- Hand knob that sets the pressure on a pressure washer, turned with wet or gloved fingers.
- Datum: lower end of the brass adjuster that it drives. The adjuster is a hexagon, 25 mm across flats, 41 mm long, with corners turned to 28.2 mm.
- An M5 x 10 countersunk screw enters the adjuster's top, where 7.1 mm of thread is available.
- Below the datum is a fixed ring, 28 mm across and 6 mm high. Its top is 0 to 6.5 mm away as the knob turns. The knob should hide it at the lowest position.
- The valve body's face lies 14.6 mm below the datum at the lowest position.
- Torque: about 1.5 N m to turn it, 3 N m at most.
- Outdoors, with water and detergent.
- 5,000 a year.

Torque goes straight from plastic to brass through a long hexagon socket, so the screw only keeps the knob on. I mould it in black PA6.

The socket is 25.1 mm across flats at the roof and widens by 0.6 degrees a side toward the mouth, so the core draws out. Its corners are rounded off to a 28.6 mm circle at the top, which keeps about 2 mm of wall there. The lowest 8 mm opens to a round skirt of about 30 mm. It hangs 5.9 mm below the adjuster, so at the lowest position it hides all but 0.1 mm of the fixed ring, which it clears by nearly 1 mm a side.

The outside tapers from 34 to 32.4 mm over a 50.5 mm height. Twelve upright ribs give wet fingers a hold and lie along the mould's pull. At 34 mm across, 1.5 N m takes 44 N from finger and thumb. The 3.6 mm roof is countersunk, so the screw's head lies below the surface.

The part in OpenSCAD (millimetres):

```openscad
// Knob. Its lower rim is at z = 0; the datum, the adjuster's lower end, is at z = 5.9.

$fn = 96;
eps = 0.01;

ADJUSTER_FLATS = 25;
KNOB_D = [34, 32.4];
KNOB_H = 50.5;
KNOB_ROOF = 3.6;
KNOB_RIBS = 12;

lean = atan2(KNOB_D[0] - KNOB_D[1], 2 * KNOB_H) / 2;

// The outline with its last corner, between the wall and the flat top, rounded to radius r.
function round_top(outline, r) =
    let (
        n = len(outline),
        low = outline[n - 2],
        top = outline[n - 1],
        slope = atan2((low[0] - top[0]) / 2, top[1] - low[1]),
        x = top[0] / 2 - r * (1 - sin(slope)) / cos(slope),
        steps = ceil($fn / 4)
    )
    concat(
        [for (i = [0 : n - 2]) outline[i]],
        [for (i = [0 : steps])
            let (a = slope + (90 - slope) * i / steps)
            [2 * (x + r * cos(a)), top[1] - r + r * sin(a)]]
    );

// The solid inside a turned outline of (diameter, z) points.
module turned(outline) {
    rotate_extrude()
        polygon(concat(
            [[0, outline[0][1]]],
            [for (p = outline) [p[0] / 2, p[1]]],
            [[0, outline[len(outline) - 1][1]]]
        ));
}

// The knob's inside: a skirt round the fixed ring, and a hexagon that drives the adjuster.
module knob_room() {
    depth = KNOB_H - KNOB_ROOF;
    top_flats = ADJUSTER_FLATS + 0.1;
    mouth_flats = top_flats + 2 * depth * tan(0.6);

    intersection() {
        cylinder(h = depth, d1 = mouth_flats / cos(30), d2 = top_flats / cos(30), $fn = 6);
        turned([[29.8, 0], [28.5, KNOB_H]]);
    }
    turned([[30, -eps], [30, 0], [29.7, 8]]);
}

module rib() {
    $fn = 48;
    rotate([0, -lean, 0])
        turned(round_top([[4.4, 1], [3.5, KNOB_H - 4.5]], 1.6));
}

module ribs() {
    for (i = [0 : KNOB_RIBS - 1])
        rotate([0, 0, 15 + i * 360 / KNOB_RIBS])
            translate([KNOB_D[0] / 2 - 0.8, 0, 0])
                rib();
}

module screw_hole() {
    translate([0, 0, KNOB_H])
        turned([[5.4, -KNOB_ROOF - eps], [5.4, -3.4], [11.4, -0.4], [11.6, 0], [11.6, eps]]);
}

module knob() {
    difference() {
        union() {
            turned(round_top(
                [[KNOB_D[0] + 3, 0], [KNOB_D[0] + 3, 1.5], [KNOB_D[0], 2], [KNOB_D[1], KNOB_H]],
                3
            ));
            ribs();
        }
        knob_room();
        screw_hole();
    }
}

knob();
```
